Two retaining rings hold the end windows of a round underwater hull. Design the rod that ties them together; two per vehicle, 600 a year.

Measured from mid-length, the rings' inner faces must stand at 109 mm each way, however hard the nuts are tightened. The rings are 6061-T6 aluminium, 5 mm thick, with 4.2 mm holes for the rod. Outside each ring come a 0.8 mm washer and an M4 acorn nut with 4.8 mm of usable depth, tightened to 1.5 N m.

The rod's axis runs 55.6 mm from the hull's axis, and the hull's radius is 50 mm. A rubber cushion pushes each ring outward with 590 N, shared by two rods. The rod lies in sea water for its whole life.

The spacing must not depend on the nuts, so the rod has a shoulder at 109 mm each way and the nut clamps the ring against it. The body is 5.5 mm and the ends are turned down to 4 mm. The body clears the hull by 2.8 mm.

At 1.5 N m a nut pulls at most about 1.5/(0.2 × 0.004) = 1.9 kN. On the shoulder's 9.9 mm² that is 190 MPa, which the aluminium ring bears. In the M4 thread it is about 215 MPa, about the yield of annealed 316, so I ask for cold-drawn bar. The cushion's share, 295 N a rod, is small beside that.

Each end stops at 119 mm. That puts 4.2 mm of thread into the nut and leaves 0.6 mm before it bottoms. The last 7 mm are threaded. It is plain turned work from bar, in 316 for the salt water.

CAD program (FreeCAD, mm):

```python
"""Tie rod. Each nut, at 1.5 N m, clamps a ring's lug on a shoulder, metal to metal: none of its pull reaches a dome."""

import FreeCAD as App
import Part
from FreeCAD import Vector

HULL_END = 103
DOME_FLANGE = 4.4
CUSHION_GAP = 1.6
RING_Y = HULL_END + DOME_FLANGE + CUSHION_GAP
TIE_D = 5.5
TIE_END = 119
TIE_THREAD = 4


def section(points):
    """Half section (r, z) of a piece that is round about Z."""
    corners = [Vector(r, 0, z) for r, z in points]
    return Part.Face(Part.makePolygon(corners + corners[:1]))


def tie_rod_section():
    end = [
        (TIE_D / 2, RING_Y),
        (TIE_THREAD / 2, RING_Y),
        (TIE_THREAD / 2, TIE_END - 0.4),
        (TIE_THREAD / 2 - 0.4, TIE_END),
        (0, TIE_END),
    ]
    return [(r, -z) for r, z in end[::-1]] + end


result = section(tie_rod_section()).revolve(Vector(0, 0, 0), Vector(0, 0, 1), 360)
Part.show(result)
```
